Wires that cross to a cabinet door bend every time it opens. The door needs a rail inside, near its hinges, to which they can be tied. It should also stiffen the door there, since an opening for a controller leaves only 49 mm of sheet beside it.

Positions are from the door's centre, and heights from its inside face:

- The door is 1.5 mm steel, 690 mm high, hinged on the right.
- A foam seal starts 202 mm to the right and leaves 634 mm free from top to bottom.
- A controller clamp's screw presses on the door 165 mm up; its edge reaches 190 mm to the right. Its nut overhangs the space beside it, 22.5 mm above the door.
- An earth wire needs a tie 250 mm below the centre. Other wires may be tied anywhere; ties are up to 4 mm wide.
- 1,000 a year.

Only 12 mm of door is free between the clamp screw and the foam, so the rail is a narrow angle. Its foot is 11 mm wide and lies flat on the door. Its web stands 20 mm high on the side away from the foam and passes 2.5 mm under the clamp's nut.

Beside the screw it is tight: a web with its face 190 mm to the right would touch the screw. So the foot is welded with its edge at 202 mm, where the foam starts, and the web's face stands at 191 mm. That leaves 1 mm between web and screw; a foot of 11.5 mm would leave only 0.5 mm.

The upright web does both jobs. It stiffens the strip of sheet beside the controller far more than a flat bar would, and it holds the ties clear of the door.

It has 23 holes of 6 mm, 25 mm apart, so that a wire finds a tie point wherever it runs; one hole falls at the earth wire's level. The holes lie 13 mm above the door, which leaves a 4 mm rim for the tie to loop round.

I take 1.5 mm DC01, laser-cut and folded once. The rail is 600 mm long, inside the foam's 634 mm, and is spot-welded to the door before coating.

The part in build123d (millimetres):

```python
"""Door rail.

x = 0 is the web's face toward the controller, 191 mm right of the door's centre; y = 0 is level with that centre.
z = 0 is the door's inside face, and heights above it count toward -z.
"""

from build123d import *

DOOR_T = 1.5
DOOR_RAIL_L = 600
DOOR_RAIL_FOOT = 11  # ends where the foam starts, and leaves the clamp's screw 1 mm
DOOR_RAIL_WEB = 20
DOOR_RAIL_HOLE, DOOR_RAIL_HOLE_AT, DOOR_RAIL_PITCH, DOOR_RAIL_HOLES = 6, 13, 25, 23
CUT = Mode.SUBTRACT
BOTH = (-1, 1)


def folded(plane, t, *middle):
    """The section of a sheet along its middle line, bent with an inner radius of one thickness."""
    points = [Vector(p) for p in middle]
    ways = [(b - a).normalized() for a, b in zip(points, points[1:])]
    turns = list(zip(ways[:1] + ways, ways + ways[-1:]))
    shifts = [Vector(-(a + b).Y, (a + b).X) * (t / 2 / (1 + a.dot(b))) for a, b in turns]
    sides = {side: [p + s * side for p, s in zip(points, shifts)] for side in BOTH}
    with BuildSketch(plane) as sketch:
        Polygon(*sides[-1], *sides[1][::-1], align=None)
        for side in BOTH:
            for corner, (a, b) in list(zip(sides[side], turns))[1:-1]:
                fillet(sketch.vertices().sort_by_distance(corner)[0], t if a.cross(b).Z * side > 0 else 2 * t)
    return sketch.sketch


mid = DOOR_T / 2
with BuildPart() as rail:
    extrude(folded(Plane.XZ, DOOR_T, (DOOR_RAIL_FOOT, -mid), (mid, -mid), (mid, -DOOR_RAIL_WEB)), amount=DOOR_RAIL_L / 2, both=True)
    with BuildSketch(Plane.YZ):
        with Locations((0, -DOOR_RAIL_HOLE_AT)), GridLocations(DOOR_RAIL_PITCH, 0, DOOR_RAIL_HOLES, 1):
            Circle(DOOR_RAIL_HOLE / 2)
    extrude(amount=DOOR_T, mode=CUT)

result = rail.part
```
